In the wrist of a hand-moved arm, a grip hangs on a 7.96 mm steel ball that the user can tilt and that then stays put. This part holds the ball in its socket and gives it that friction. Its seat is a flat, 10.95 mm wide, on a 13 mm barrel; take the point over the ball's centre as origin. The seated ball's centre lies 3.55 mm below the flat. Four M1.6 threads stand at ±3.5 mm across and ±6.2 mm along the barrel. The flat ends 9 mm behind the origin; ahead, a recess 9.2 mm wide carries it on to 11.5 mm. Two things there must not escape upward: a sensor board, 4.2 mm wide, from 4.7 to 9.5 mm, and a retaining clip, 7 mm across, that turns about the barrel's axis at 10 to 10.6 mm and just reaches the flat. The grip weighs 50 g, centred 70 mm from the ball. 300 a year.

The grip's weight asks for 0.05 × 9.81 × 0.07 ≈ 0.034 N m of friction at every tilt. A flat leaf spring gives it without any adjustment, so I laser-cut one from 0.3 mm spring steel 301 and tumble off the burr.

The ball bears on the rim of a 3.3 mm hole. Seated, it stands about 0.07 mm too high there and bends the leaf by that much. As a strip 10.6 mm wide, held 12.4 mm apart, the leaf answers with about 30 N, and more where the screw heads shorten the span. Two contacts × 30 N × 0.2 × 4 mm ≈ 0.05 N m. The true force is to be tested, since hundredths of a millimetre decide it.

The body is 16.4 mm long. A tongue, 8.4 mm wide, reaches on to 11.3 mm and covers the sensor board. A notch in its end, 3 mm wide and 1.7 mm deep, lets the clip's rim turn, while the prongs on either side keep the clip in.

The part in CadQuery (millimetres):

```python
"""Ball keeper."""

import cadquery as cq

CLEAR = {1.6: 1.8, 2: 2.2, 2.5: 2.7, 3: 3.4}
KEEPER, KEEPER_SCREW = (10.6, 16.4, 0.3), (3.5, 6.2)
KEEPER_HOLE = 3.3
KEEPER_TONGUE = (8.4, 11.3)
KEEPER_NOTCH = (3, 1.7)
KEEPER_SCREWS = [(i * KEEPER_SCREW[0], j * KEEPER_SCREW[1]) for i in (-1, 1) for j in (-1, 1)]

plate = cq.Workplane("XY").box(*KEEPER, centered=(True, True, False)).edges("|Z").fillet(1.8)
tongue = (
    cq.Workplane("XY")
    .box(*KEEPER_TONGUE, KEEPER[2], centered=(True, False, False))
    .edges("|Z")
    .fillet(1.2)
)
# the clip's rim turns in this notch
notch = (
    cq.Workplane("XY", origin=(0, KEEPER_TONGUE[1], 0))
    .box(KEEPER_NOTCH[0], 2 * KEEPER_NOTCH[1], KEEPER[2], centered=(True, True, False))
    .edges("|Z")
    .fillet(0.4)
)

keeper = (
    plate.union(tongue)
    .cut(notch)
    .faces(">Z")
    .workplane(origin=(0, 0, 0))
    .hole(KEEPER_HOLE)
    .pushPoints(KEEPER_SCREWS)
    .hole(CLEAR[1.6])
)

result = keeper
```
